Joining a flat guide spring to the underside of a wafer platform is this block's whole task. Its datum is the top face of the spring, which is 18 mm wide and clamped from below over 10 mm of its length by two M3 x 8 screws, 6 mm either side of centre, through 2.5 mm of clamp and spring. The platform's seat is 8 mm above the datum, at the bottom of a recess 28 mm by 10.1 mm and 3 mm deep, its short side along the spring. On the centre an M6 screw comes down from the platform and ends 1 mm above the spring. All three screws are A2 stainless. Side force is up to 31 N; 300 a year, for a clean room.

The block fills the 8 mm between spring and platform, and its plan follows the spring's end, 18 x 10 mm. The 10 mm side fits the recess with 0.1 mm to spare, so the block can turn the spring's end by no more than about 0.4° either way while the M6 screw is tightened.

All three threads run right through, which makes tapping simple. The M6 gets 7 mm of engagement and the M3 screws 5.5 mm. Between M6 and M3 only 1.5 mm of metal remains, and the same outside the M3 holes. The working force is just 31 N; it is the tightening that loads these walls. Greased and tightened to 5 N·m, the M6 pulls with about 5.6 kN, and its thread flanks push outward with 5.6 x tan 30° = 3.2 kN in all. That puts 3.2 / π = 1.0 kN across the two 1.5 mm walls, 7 mm deep, or about 49 MPa. The M3 screws get only 0.7 N·m, as 1 N·m on greased threads would stretch them for good; each adds about 17 MPa in the same way. I accept this because 304 yields only at about 205 MPa.

304 takes repeated tightening better than aluminium would in such thin walls, and needs no plating, but only if the threads are greased: dry, they would gall on the stainless screws and seize. Each screw gets a trace of clean-room PFPE grease before it goes in. It is milled from bar, drilled and tapped, then tumbled and passivated.

The part in OpenSCAD (millimetres):

```openscad
// Guide block.

$fn = 96;

BASE_H = 15;
BLOCK_POCKET = [28, 10.1, 3];
LEAF_W = 18;
LEAF_T = 0.5;
LEAF_Z = 9.5;
LEAF_SCREW_X = 6;
LEAF_R = 1;
CLAMP_W = 10;
BLOCK_H = BASE_H + BLOCK_POCKET[2] - LEAF_Z - LEAF_T;
CLAMP_HOLES = [[-LEAF_SCREW_X, 0], [LEAF_SCREW_X, 0]];

module rounded_rectangle(w, h, r) {
    offset(r = r)
        square([w - 2 * r, h - 2 * r], center = true);
}

module block() {
    linear_extrude(height = BLOCK_H)
        difference() {
            rounded_rectangle(LEAF_W, CLAMP_W, LEAF_R);
            circle(d = 6);
            for (p = CLAMP_HOLES)
                translate(p)
                    circle(d = 3);
        }
}

block();
```
